Design the driven end of a conveyor roller. The axle stands still; your part turns with the roller tube and passes the drive to it.

All distances are from the side rail's inner face, along the axle:
- a 15 x 35 x 11 mm ball bearing at 6 to 17 mm, its outer ring turning
- a fixed dust flange, 34 mm in diameter, at 3 to 5 mm
- two 08B-1 chains, centred at 29 and 51 mm, whose connecting links reach 12.4 mm toward the tube, where their clips sit, and 8.5 mm toward the rail
- the tube's end at 69.5 mm, 60 mm outside, bored to 57 mm for 18 mm

The axle is 20 mm thick beyond the bearing. Every sprocket in the drive has 14 teeth. The motor's rated torque is 38 N·m, or 1,330 N in one chain, at 93 rpm. The hall is dusty. 1,800 a year.

One turned piece of C45 joins bearing seat, teeth and tube, so they share one axis. C45 wears better than mild steel; the weld to the tube then needs preheating. The teeth stay unhardened, so their wear at this slow speed has to be tested.

The bearing seat is 34.98 mm, tight because the outer ring turns. It runs 3 mm past the bearing and surrounds the dust flange with a gap of about 0.5 mm. The 25 mm bore clears the axle.

Both rows of 14 teeth are in line on a 41 mm hub and can be milled in one pass. A gap of 9.9 mm before the 60 mm collar gives a form end mill room to run out, and a connecting link passes the collar by 1.1 mm.

An 8 mm spigot, 0.05 mm loose, centres the tube for welding. The weld is over 50 mm from the bearing seat, which keeps its heat away.

The part in FreeCAD (millimetres):

```python
"""Sprocket head. Its outer face is z = 0, 3 mm from the rail's inner face, and z runs toward the tube."""

import FreeCAD as App
import Part
from FreeCAD import Vector
from math import cos, pi, radians, sin

CHAIN_PITCH = 12.7
TEETH, TIP_D, HUB_D, TOOTH_W = 14, 61.8, 41, 7.2
SEAT_R, SEAT_ANGLE, FLANK_R, FLANK_ANGLE = 4.35, 128, 20, 15
RELIEF_W, RELIEF_H = 1.2, 4  # side taper that leads a tooth into the chain
PITCH_R = CHAIN_PITCH / 2 / sin(pi / TEETH)
ROLLER_D = 60
ROLLER_SEAT = 57
SPIGOT_PLAY = 0.05
BEARING_D = 35
BEARING_W = 11
BEARING_SEAT = BEARING_D - 0.02
END_GAP, RECESS, HEAD_BORE, CHAMFER = 3, 3, 25, 0.5
FIRST_ROW, ROW_PITCH, ROW_TO_TUBE = 29, 22, 18.5  # the first row is measured from the rail's inner face; a connecting link passes between rail and chain
COLLAR_W, SPIGOT_D, SPIGOT_LEN = 5, ROLLER_SEAT - SPIGOT_PLAY, 8
LEAD_IN = 1.5
SEAT_DEPTH = RECESS + BEARING_W
ROWS = [FIRST_ROW - END_GAP, FIRST_ROW - END_GAP + ROW_PITCH]
SHOULDER = ROWS[1] + ROW_TO_TUBE
HEAD_LEN = SHOULDER + SPIGOT_LEN


def turned(profile):
    """A (radius, z) profile revolved about z."""
    points = [Vector(r, 0, z) for r, z in profile]
    face = Part.Face(Part.makePolygon(points + points[:1]))
    return face.revolve(Vector(0, 0, 0), Vector(0, 0, 1), 360)


def tooth_gap():
    """Half of the ISO 606 gap on +x: the root, the end of the roller seat, the middle and the end of the flank."""
    a = radians(SEAT_ANGLE / 2)
    seat = Vector(PITCH_R - SEAT_R * cos(a), SEAT_R * sin(a), 0)

    def on_flank(angle):
        b = a - radians(angle)
        return seat + Vector(FLANK_R * (cos(b) - cos(a)), FLANK_R * (sin(a) - sin(b)), 0)

    return Vector(PITCH_R - SEAT_R, 0, 0), seat, on_flank(FLANK_ANGLE / 2), on_flank(FLANK_ANGLE)


def tooth_gaps(height):
    root, seat, middle, flank = tooth_gap()
    seat2, middle2, flank2 = [Vector(p.x, -p.y, 0) for p in (seat, middle, flank)]
    outside = Vector(flank.x + SEAT_R, 0, 0)
    outline = [
        Part.Arc(seat2, root, seat),
        Part.Arc(seat, middle, flank),
        Part.LineSegment(flank, outside),
        Part.LineSegment(outside, flank2),
        Part.Arc(flank2, middle2, seat2),
    ]
    gap = Part.Face(Part.Wire([curve.toShape() for curve in outline])).extrude(Vector(0, 0, height))
    return [gap.rotated(Vector(0, 0, 0), Vector(0, 0, 1), 360 * i / TEETH) for i in range(TEETH)]


def tooth_row(z):
    """Profile of a row of teeth centred on z, from the hub and back to it."""
    hub, tip, w = HUB_D / 2, TIP_D / 2, TOOTH_W / 2
    return [(hub, z - w), (tip - RELIEF_H, z - w), (tip, z - w + RELIEF_W), (tip, z + w - RELIEF_W), (tip - RELIEF_H, z + w), (hub, z + w)]


BEARING_POCKET = [(HEAD_BORE / 2, SEAT_DEPTH), (BEARING_SEAT / 2, SEAT_DEPTH), (BEARING_SEAT / 2, CHAMFER), (BEARING_SEAT / 2 + CHAMFER, 0)]

collar = SHOULDER - COLLAR_W
head = turned([*BEARING_POCKET, (HUB_D / 2 - CHAMFER, 0), (HUB_D / 2, CHAMFER), *tooth_row(ROWS[0]), *tooth_row(ROWS[1]),
               (HUB_D / 2, collar), (ROLLER_D / 2, collar), (ROLLER_D / 2, SHOULDER), (SPIGOT_D / 2, SHOULDER),
               (SPIGOT_D / 2, HEAD_LEN - LEAD_IN), (SPIGOT_D / 2 - CHAMFER, HEAD_LEN), (HEAD_BORE / 2, HEAD_LEN)])

result = head.cut(tooth_gaps(ROWS[1] + TOOTH_W / 2))
Part.show(result)
```
